A stepper motor's shaft carries four pressed-on steel cores and two axially magnetised rings, whose field must not be shorted through it, and gives 2.3 N m to a coupling or pulley. From the machine's mounting face, forward positive, it has an 8 mm end reaching to 21 mm with a 15 mm flat, 8 mm bearings with inner rings 12.1 mm across at −1.6 to −8.6 mm and −65 to −72 mm, and a rotor pack from −12 to −62 mm with core bores of 9.97 mm and ring bores of 10.4 mm; a guide pin must find its rear end, which may reach −74 mm. The load is 75 N radially at 10 mm and 14 N axially, indoors, for 20,000 motors a year.

Stainless 303 is practically non-magnetic, so the rings' field goes through the cores, and it turns freely. The shaft is turned from both ends, the core seat knurled, the flat milled and the journals ground.

A collar of 11.5 mm between −8.6 and −12 mm serves twice: the cores are pressed up to it from the rear, and the front bearing seats on its other side, below the 12.1 mm inner ring. The 10 mm knurled seat grips the 9.97 mm bores. Its rear end is the shoulder for the second bearing.

The journals are 8.005 mm for a light press. The output end is 7.99 mm, so the front bearing slides over it freely. Reliefs 0.8 mm wide and 7.6 mm across let the grinding wheel run out. At the front one, bending of 25 N/mm² and torsion of 27 N/mm² combine to about 53 N/mm², which is low for this steel.

The flat leaves 7.5 mm across. A centre hole in the rear end takes the guide pin.

The model, in CadQuery:

```python
"""Shaft. The cores are pressed over the knurled seat against the collar; a bearing sits against each shoulder."""

from math import radians, tan
import cadquery as cq

ROTOR_FRONT = -12
SHAFT_D, SHAFT_OUT, SHAFT_CHAMFER = 7.99, 21, 0.5
FLAT_L, FLAT_ACROSS, FLAT_RUNOUT = 15, 7.5, 0.5
JOURNAL_D, CORE_SEAT_D, COLLAR_D, CENTRE_D = 8.005, 10, 11.5, 2.5  # the journals are k5
RELIEF_W, RELIEF_ROOT_D = 0.8, 7.6  # grinding reliefs
BEARING_W = 7
FRONT_BEARING, REAR_BEARING = -8.6, -72  # rear faces
SHAFT_REAR = REAR_BEARING - 1

JOURNAL_END, SHOULDER_LEAD = FRONT_BEARING + BEARING_W + 1, 0.3
REAR_SHOULDER = REAR_BEARING + BEARING_W

tip, journal, seat, collar = SHAFT_D / 2, JOURNAL_D / 2, CORE_SEAT_D / 2, COLLAR_D / 2
flat, root = FLAT_ACROSS - tip, RELIEF_ROOT_D / 2

shaft = (
    cq.Workplane("XZ")
    .polyline([
        (0, SHAFT_REAR + CENTRE_D / 2 / tan(radians(30))), (CENTRE_D / 2, SHAFT_REAR),
        (journal - SHAFT_CHAMFER, SHAFT_REAR), (journal, SHAFT_REAR + SHAFT_CHAMFER),
        (journal, REAR_SHOULDER - RELIEF_W), (root, REAR_SHOULDER - RELIEF_W), (root, REAR_SHOULDER),
        (seat - SHOULDER_LEAD, REAR_SHOULDER), (seat, REAR_SHOULDER + SHOULDER_LEAD), (seat, ROTOR_FRONT),
        (collar, ROTOR_FRONT), (collar, FRONT_BEARING), (root, FRONT_BEARING), (root, FRONT_BEARING + RELIEF_W),
        (journal, FRONT_BEARING + RELIEF_W), (journal, JOURNAL_END), (tip, JOURNAL_END),
        (tip, SHAFT_OUT - SHAFT_CHAMFER), (tip - SHAFT_CHAMFER, SHAFT_OUT), (0, SHAFT_OUT),
    ])
    .close()
    .revolve(360, (0, 0, 0), (0, 1, 0))
)

cutter = (
    cq.Workplane("YZ")
    .moveTo(flat, SHAFT_OUT + 1)
    .lineTo(flat, SHAFT_OUT - FLAT_L + FLAT_RUNOUT)
    .tangentArcPoint((flat + FLAT_RUNOUT, SHAFT_OUT - FLAT_L), relative=False)
    .lineTo(SHAFT_D, SHAFT_OUT - FLAT_L)
    .lineTo(SHAFT_D, SHAFT_OUT + 1)
    .close()
    .extrude(SHAFT_D, both=True)
)

result = shaft.cut(cutter)
```
